A drone's folding arm, 8 mm thick and anodised, swings between two aluminium plates 9 mm apart. A sliding layer is needed on each side of the arm.

Datum: pivot axis, s along the open arm, t across, in mm.
- A post of 7.96 mm stands at (0, 0) and a fixed 8 mm stop spacer at (-25.5, -4).
- The arm's root is 32 mm wide, and its tail ends at s -29. The shorter of the plates' ears ends at s 42.
- A 5 mm lock pin passes through. On front arms it stands at (25, 5); on rear arms it moves within s 12 to 20.6 at t 6 when the arm is open, and drops in at (-1.9, -17.9), beside the arm's open place, when it is folded.
- Springs press the stack with 700 N, and full thrust adds up to 178 N at the outer end and 127 N at the tail.
- The arm swings up to 119° by hand. No grease, because of dust; -10 to 40 °C.
- Left and right hinges are mirror images.
- 8,000 a year.

With an 8 mm arm in a 9 mm gap, each layer can be 0.5 mm. Acetal foil slides dry on anodised aluminium and is laser-cut without a tool.

The outline runs from s -32, just past the arm's tail, to s 41.5, inside the shorter ear. Thrust concentrates the load at the two ends of the arm's root, and both lie on the liner.

Two holes of 8.3 mm fit the post and the stop spacer. Held at two points, the liner stays still while the arm slides over it. One rounded window, 17 x 8 mm, clears the lock pin of the front arms and that of the open rear arms. When a rear arm is folded, its pin reaches in to t -15.4, so the outline's edge there is set back to t -14.5, 0.9 mm clear of it. The piece is flat, so turned over it fits the other hand. One shape therefore serves all eight places.

CAD program (CadQuery, mm):

```python
"""Hinge liner."""

import cadquery as cq

LINER_T = 0.5
SPACER_D = 8
WINDOW_R = 3
REAR_EAR = 42
ROOT_HALF = 16
ARM_TAIL, STOP_S = 29, -25.5
STOP = (STOP_S, -SPACER_D / 2)
PIVOT_D = 8
LOCK_PIN_D = 5
LATCH_AT = (25, 5)
FULCRUM_S = 59
LEVER_T = 6
LEVER_PIN_X = -42
LOCK_SLOT_S, LOCK_SLOT_L = FULCRUM_S + LEVER_PIN_X - 0.7, 8.5  # long, since the pin comes in on an arc


def outline(corners, thickness):
    """A plate through (x, y, corner radius)."""
    plate = cq.Workplane("XY").polyline([c[:2] for c in corners]).close().extrude(thickness)
    for x, y, radius in corners:
        corner = cq.selectors.NearestToPointSelector((x, y, thickness / 2))
        plate = plate.edges("|Z").edges(corner).fillet(radius)
    return plate


edge, inner = ROOT_HALF - 0.5, 1.5 - ROOT_HALF
near, far = LOCK_SLOT_S - LOCK_SLOT_L / 2 - 0.5, LATCH_AT[0] + LOCK_PIN_D / 2 + 1
liner = outline([(REAR_EAR - 0.5, inner, 3), (REAR_EAR - 0.5, edge, 3), (-ARM_TAIL - 3, edge, 10), (-ARM_TAIL - 3, -11, 5), (-10, inner, 10)], LINER_T)
for at, d in (((0, 0), PIVOT_D + 0.3), (STOP, SPACER_D + 0.3)):
    liner = liner.faces(">Z").workplane(origin=(0, 0, 0)).pushPoints([at]).hole(d)

window = (
    cq.Workplane("XY")
    .center((near + far) / 2, (LATCH_AT[1] + LEVER_T) / 2)  # clears the lock pin of either latch
    .rect(far - near, 8)
    .extrude(LINER_T)
    .edges("|Z")
    .fillet(WINDOW_R)
)

result = liner.cut(window)
```
